A stack of steel plates splits the arc in each pole of a 1000 V DC breaker. It needs an insulating wall on both sides that holds the plates at their spacing.

Datum, in mm: the chamber's floor, midway along its free length. The plates are 28 wide. Their tabs are 4 × 0.8, and the heads formed on them add 0.5 outside the wall. There are 25 rows, the lowest centred at height 16.4, then one every 2. On one side, odd rows have tabs at x −9 and 3 and even rows at x 9 and −3; the other side is the reverse. The top row is a runner with one tab a side, at x 3 and x 9.

The chamber is 32.7 wide at the lowest tabs. It is free from x −17.9 to 17.9. A 2 mm cap lies on top, under a cover at height 69. Faults reach 20 kA. Four per breaker: 120,000 a year.

Vulcanised fibre insulates, and under an arc it gives off gas that helps to cool it, where many plastics would melt. It comes as sheet, so the cheek is simply punched.

The sheet is 1.5 mm thick. Plates, two cheeks and the tab heads then add up to 28 + 3 + 1 = 32 mm in a chamber of 32.7. Sheet of 2 mm would make 33 and not go in.

The slots are 4.1 × 0.9 mm, 0.1 larger than the tabs. Because the tabs alternate, slots above one another are 4 mm apart, which leaves webs of 3.1 mm. In straight columns at 2 mm pitch the webs would be only 1.1 mm.

The same cheek, turned over, fits the other side. That is why the top row has two slots although the runner uses one on each side.

At 35.2 mm long it fills the chamber's free length. Its height of 66.1 mm carries the cap, with 0.9 mm left under the cover. Fibre swells in damp air, and growth of 1% adds 0.7 mm. A cheek of 66.9 mm would have only 0.1 mm to spare, and would press the cap against the cover. Above the top slots 1.25 mm of fibre is left, which holds only the runner and has the cap right over it. The fibre vent plate at the chamber's end reaches up to the cap too, so its designer is asked to make it 0.8 mm lower, with its top also 66.1 mm above the floor.

The part in CadQuery (millimetres):

```python
"""Chute cheek. Origin on the chamber's floor, midway along its free length and in the middle of the sheet's thickness; the other cheek is the same, turned over."""

import cadquery as cq

SEAM = 78
FLOOR = 9
FIBRE_T = 1.5
PLATES, PLATE_T, PLATE_PITCH, PLATE_Y = 24, 0.8, 2, 25
TAB_W, TAB_XS = 4, (-9, 3)  # on one side, and mirrored on the other
CHEEK_L = 35.2
CAP_T = 2
CAP_Y = SEAM - CAP_T - 0.9  # leaves room for the fibre to swell in damp air
PLAY = 0.1

cheek = (
    cq.Workplane("XY")
    .box(CHEEK_L, CAP_Y - FLOOR, FIBRE_T, centered=(True, False, True))
    .edges("|Z")
    .fillet(1)
    .faces(">Z")
    .workplane(origin=(0, 0, 0))
    .pushPoints([(x * (-1) ** n, PLATE_Y - FLOOR + PLATE_T / 2 + n * PLATE_PITCH) for n in range(PLATES + 1) for x in TAB_XS])
    .rect(TAB_W + PLAY, PLATE_T + PLAY)
    .cutThruAll()
)

result = cheek
```
